The drone's vision computer gives off 15 W under a closed canopy, and it needs cooling in air of up to 50 °C.

Datum is the middle of the computer's flat metal lid, 64 × 50 mm. The lid has four M3 threads at ±26.5 mm across and ±18 mm along. Above it comes a 40 × 40 × 10 mm fan with four holes on a 32 mm square, centred on the same point. It blows down toward the lid, and your part must carry it together with a light air duct. Keep the fan's underside no more than 20 mm above the lid.

A screwdriver has to reach the lid's screws before the fan goes on. The assembly vibrates in flight but carries no other load. We build 400 a year.

Fifteen watts with a fan above calls for fins under the fan and bare base at the sides for the screws. A constant profile does both, so this is a 48 mm length of 6063 extrusion, sawn, drilled and tapped.

The base is 62 mm wide and 2.5 mm thick. Eight fins, 1.2 mm thick and 15.5 mm tall, stand 2.7 mm apart. Their sides give 8 × 2 × 15.5 × 48 = 11,900 mm². At an assumed 40 W/m²K that means about 30 K over the air, still to be tested.

The fan's holes fall outside the fins. The two outer fins therefore carry ledges, 4.5 mm thick, which are part of the profile and take the M3 threads, so no bracket is needed. The ledges end 19.5 mm from the middle and leave the lid's screws at 26.5 mm open from above. Total height is 18 mm.

The model, in build123d:

```python
"""Heat sink."""

from build123d import *

M3 = 3
M3_CLEAR = 3.4
SINK_W, SINK_L, SINK_H, SINK_BASE, SINK_FIN, SINK_PITCH, SINK_FINS, SINK_HOLES = 62, 48, 18, 2.5, 1.2, 3.9, 8, [(x, y) for x in (-26.5, 26.5) for y in (-18, 18)]
FAN_HOLES = [(x, y) for x in (-16, 16) for y in (-16, 16)]
LEDGE_X = 19.5
LEDGE_T = 4.5


def both_sides(half):
    return [*half, *[(-x, y) for x, y in reversed(half)]]


def sink_profile():
    """The outer fins carry a ledge for the fan's screws."""
    outer, *inner = (((SINK_FINS - 1) / 2 - k) * SINK_PITCH for k in range(SINK_FINS // 2))
    t, neck = SINK_FIN / 2, SINK_H - LEDGE_T
    half = [(SINK_W / 2, 0), (SINK_W / 2, SINK_BASE), (outer + t, SINK_BASE), (outer + t, neck), (LEDGE_X, neck), (LEDGE_X, SINK_H), (outer - t, SINK_H), (outer - t, SINK_BASE)]
    return both_sides(half + [p for x in inner for p in ((x + t, SINK_BASE), (x + t, SINK_H), (x - t, SINK_H), (x - t, SINK_BASE))])


with BuildPart() as sink:
    with BuildSketch(Plane.XZ):
        Polygon(*sink_profile(), align=None)
    extrude(amount=SINK_L / 2, both=True)
    with Locations(*SINK_HOLES):
        Hole(M3_CLEAR / 2)
    with Locations(*[(*at, SINK_H) for at in FAN_HOLES]):
        Hole(M3 / 2, LEDGE_T)

result = sink.part
```
